Eight posts hold a drone's top plate, with the battery on it, above its main plate.

Requirements for each post:

- It keeps the plates' facing sides 45 mm apart.
- An M3 screw, 10 mm long, comes through each 3 mm plate on the post's axis and reaches 7 mm into the post. Screws are undone for repairs.
- On two of the eight, a soft camera mount with a 6.1 mm bore slides over the full length.
- At full thrust without payload the 0.86 kg battery feels 62.5 m/s², which gives 54 N. If only four posts share it, each takes 14 N along its axis.
- Mass counts, since all eight fly.
- Outdoor use, with light rain.
- 16,000 a year are needed.

The 14 N load is small for any metal, so threads and mass settle the material. In 7075-T6 aluminium a post weighs about 3 g. Steel would add some 45 g over the eight, while a soft alloy would wear sooner under repeated repairs.

The diameter is 6 mm, a bar size, which slides in the mount's 6.1 mm bore and leaves 1.5 mm of wall round the M3 thread. The post is turned from bright bar, faced to 45 mm, and drilled and tapped from each end.

Each thread is 9 mm deep for the screw's 7 mm, so the screw clamps the plate before it runs out of thread. The 2.5 mm drilling goes to 12 mm to give the tap room. The middle stays solid.

A 0.3 mm chamfer at both ends removes the burr and helps the soft mount on. Anodising protects the post outdoors.

The model, in build123d:

```python
"""Standoff."""

import math
from build123d import *

ON_FLOOR = (Align.CENTER, Align.CENTER, Align.MIN)
STANDOFF_D, STANDOFF_L = 6, 45
STANDOFF_THREAD, STANDOFF_DRILL, STANDOFF_TAP_DRILL, STANDOFF_EDGE = 9, 12, 2.5, 0.3

point = STANDOFF_TAP_DRILL / 2 / math.tan(math.radians(59))
with BuildPart() as post:
    Cylinder(STANDOFF_D / 2, STANDOFF_L, align=ON_FLOOR)
    chamfer(post.edges().filter_by(GeomType.CIRCLE), STANDOFF_EDGE)
    with Locations(Location(), Pos(0, 0, STANDOFF_L) * Rot(180, 0, 0)):
        Cylinder(1.5, STANDOFF_THREAD, align=ON_FLOOR, mode=Mode.SUBTRACT)  # M3
        Cylinder(STANDOFF_TAP_DRILL / 2, STANDOFF_DRILL, align=ON_FLOOR, mode=Mode.SUBTRACT)
        with Locations((0, 0, STANDOFF_DRILL)):
            Cone(STANDOFF_TAP_DRILL / 2, 0, point, align=ON_FLOOR, mode=Mode.SUBTRACT)

result = post.part
```
